Please design the air-driven element for one knuckle of a therapy glove. Several stand in a row and share their air.

Datum: the middle of the rear support, on the back of an elastic strip 2 mm thick. The element's axis runs 12 mm above it. The front support is 15 mm further along the strip. Both supports are 5 mm long, leaving 10 mm of free strip, where hardware stands up to 2.4 mm high. Under suction the hardware of the two supports meets 0.8 mm above the strip and takes the thrust. The rear end goes in an 11.7 mm clamping bore and receives an 11.1 mm spigot; the front end is welded in a 10.8 mm bore. Both ends pass the middle of their support by 2.2 mm. The next row's axis is 19 mm away.

It rests at 38 degrees and works from straight to 63. At both ends of travel it must still give 0.06 N m, opening at -80 kPa and closing at +100 kPa. Relief is at 150 kPa. Life: 130,000 cycles, with sweat and washing. 280,000 a year. Our blow moulder runs polyolefins only.

The element must lengthen and shorten along its back, so it is a bellows. The skin will stretch by an estimated 23 % at 63 degrees, too much for a polyolefin. I injection-mould it in polyether TPU, Shore 85 A, with a 0.6 mm wall.

Crests of 17 mm leave 2 mm to an equal neighbour. With 11.8 mm roots the effective area is 150 mm². At -80 kPa that is 12 N on a lever of about 10.5 mm, 0.13 N m. Straightening the folds takes an estimated 0.05, which leaves 0.07 N m. The closed end and the life need a test.

There are five folds: straight, their 1.8 mm crests fill 9 of the 10 mm available. The roots lie 1.3 mm nearer the strip, which makes the folds 3.9 mm deep on the back, where they travel most.

A 12 mm bell and an 11.1 mm spigot form the ends. The core is drawn through the bell, and the roots stretch by 49 % to pass its crests, so first mouldings must be checked for set.

The model, in build123d:

```python
"""Bellows 38, as it rests. The origin is the brief's datum and X runs toward the front support, but Z points down
through the strip: the axis begins at Z = -12, and the element bends toward +Z."""

import math
from typing import NamedTuple
from build123d import *

CLOTH = 2.0
K = 0.5  # cloth bends about its middle
LEVER = 12.0  # from the strip to the axis of the bellows
CREST_D, ROOT_D, BELLOWS_WALL = 17.0, 11.8, 0.6  # the roots stretch by under a half to pass the crests of their core
ROOT_DROP = 1.3  # the roots lie so much nearer the strip: the folds are 3.9 deep on the back, where they travel most
FOLDS = 5
CREST_R, ROOT_R = 0.9, 0.3  # outside radii of the folds
SPAN = 10.0  # free strip between two mounts
MOUNT_L = 5.0
BELL_D, LAP_GRIP, MOUTH_D = 12.0, 0.3, 9.2  # the bell outside, the interference of every lap, the spigot's bore
BELL_BORE = BELL_D - 2 * BELLOWS_WALL
SPIGOT_D = BELL_BORE + LAP_GRIP
NECK_END = 2.2  # each passes the middle of its mount by so much
LEAD_IN = 0.3


class Group(NamedTuple):
    """The folds between two mounts, in the curve in which they rest."""
    bend: float
    skew: float = 0


GROUPS = {"15": Group(15), "30": Group(30), "38": Group(38), "skew": Group(38, skew=15)}


class Fold(NamedTuple):
    at: tuple  # a point of the line on which it begins
    way: float  # direction, in the flat, of the cloth beyond that line
    radius: float  # inside
    angle: float  # toward +Z, if positive

    @property
    def frame(self):
        return Pos(*self.at) * Rot(0, 0, self.way)

    def allowance(self, t):
        return math.radians(abs(self.angle)) * (self.radius + K * t)

    def local(self, point):
        """A point of the flat: how far beyond the line it lies, and how far along."""
        x, y, a = point[0] - self.at[0], point[1] - self.at[1], math.radians(self.way)
        return x * math.cos(a) + y * math.sin(a), y * math.cos(a) - x * math.sin(a)

    def point(self, beyond, along):
        return xy(self.frame * Pos(beyond, along))

    def flap(self, x, y, corner=0):
        """For cloth that is folded back by a half turn; not used for this part."""
        beyond, along = self.local((x, y))
        return (*self.point(self.allowance(CLOTH) - beyond, along), corner)

    def bent(self, t, point):
        run = min(max(self.local(point)[0], 0), self.allowance(t))
        if not run:
            return Location()
        axis = t + self.radius if self.angle > 0 else -self.radius
        turn = Rot(0, -self.angle * run / self.allowance(t), 0)
        return self.frame * Pos(0, 0, axis) * turn * Pos(-run, 0, -axis) * self.frame.inverse()


def xy(place):
    return place.position.X, place.position.Y


def knuckle(group, start=0.0):
    """The fold of the strip under a fold group, whose first mount stands at start."""
    angle, skew = GROUPS[group]
    radius = SPAN * math.cos(math.radians(skew)) / math.radians(angle) - K * CLOTH
    return Fold((start + MOUNT_L / 2, 0), skew, radius, angle)


def along(group, x):
    """The strip's frame, x from the middle of the mount behind a fold group."""
    return knuckle(group).bent(CLOTH, (x, 0)) * Pos(x, 0)


def ring(group, folds, d, shift=0.0, drop=0.0):
    """A disc on the axis of a fold group, so many folds from its bell and a shift further, or a drop nearer the strip."""
    x = MOUNT_L / 2 + SPAN * folds / FOLDS
    return Face(Wire.make_circle(d / 2, Plane(along(group, x) * Pos(shift, 0, drop - LEVER) * Rot(0, 90, 0))))


def turn(group, folds, d, radius, inset, drop=0.0):
    """Discs across a crest (radius > 0) or a root (radius < 0) of diameter d, on a face that lies inset below the outside."""
    r, angles = radius - inset, [math.radians(a) for a in (-65, -32, 0, 32, 65)]
    return [ring(group, folds, d - 2 * radius + 2 * r * math.cos(a), abs(r) * math.sin(a), drop) for a in angles]


def bellows_body(group, inset=0.0, behind=0.0, ahead=0.0):
    """The outside of a fold group, or its room, which runs on behind the bell and ahead of the spigot."""
    roots = [turn(group, 0, BELL_D, -ROOT_R, inset)[2:], *(turn(group, k, ROOT_D, -ROOT_R, inset, ROOT_DROP) for k in range(1, FOLDS)),
             turn(group, FOLDS, SPIGOT_D, -ROOT_R, inset)[:3]]
    end = MOUNT_L / 2 + NECK_END
    spigot = ((MOUTH_D, 1), (MOUTH_D, end + ahead)) if inset else ((SPIGOT_D, end - 2 * LEAD_IN), (SPIGOT_D - 2 * LEAD_IN, end))
    with BuildPart() as body:
        loft([ring(group, 0, BELL_D - 2 * inset, -end - behind), roots[0][0]])
        loft(roots[0])
        for k in range(FOLDS):
            crest = turn(group, k + 0.5, CREST_D, CREST_R, inset)
            for part in ((roots[k][-1], crest[0]), crest, (crest[-1], roots[k + 1][0]), roots[k + 1]):
                loft(part)
        loft([roots[-1][-1], *(ring(group, FOLDS, d, x) for d, x in spigot)], ruled=True)
    return body.part


group = "38"

outside, room = bellows_body(group), bellows_body(group, BELLOWS_WALL, 1, 1)
with BuildPart() as bellows:
    add(outside)
    add(room, mode=Mode.SUBTRACT)

result = bellows.part
```
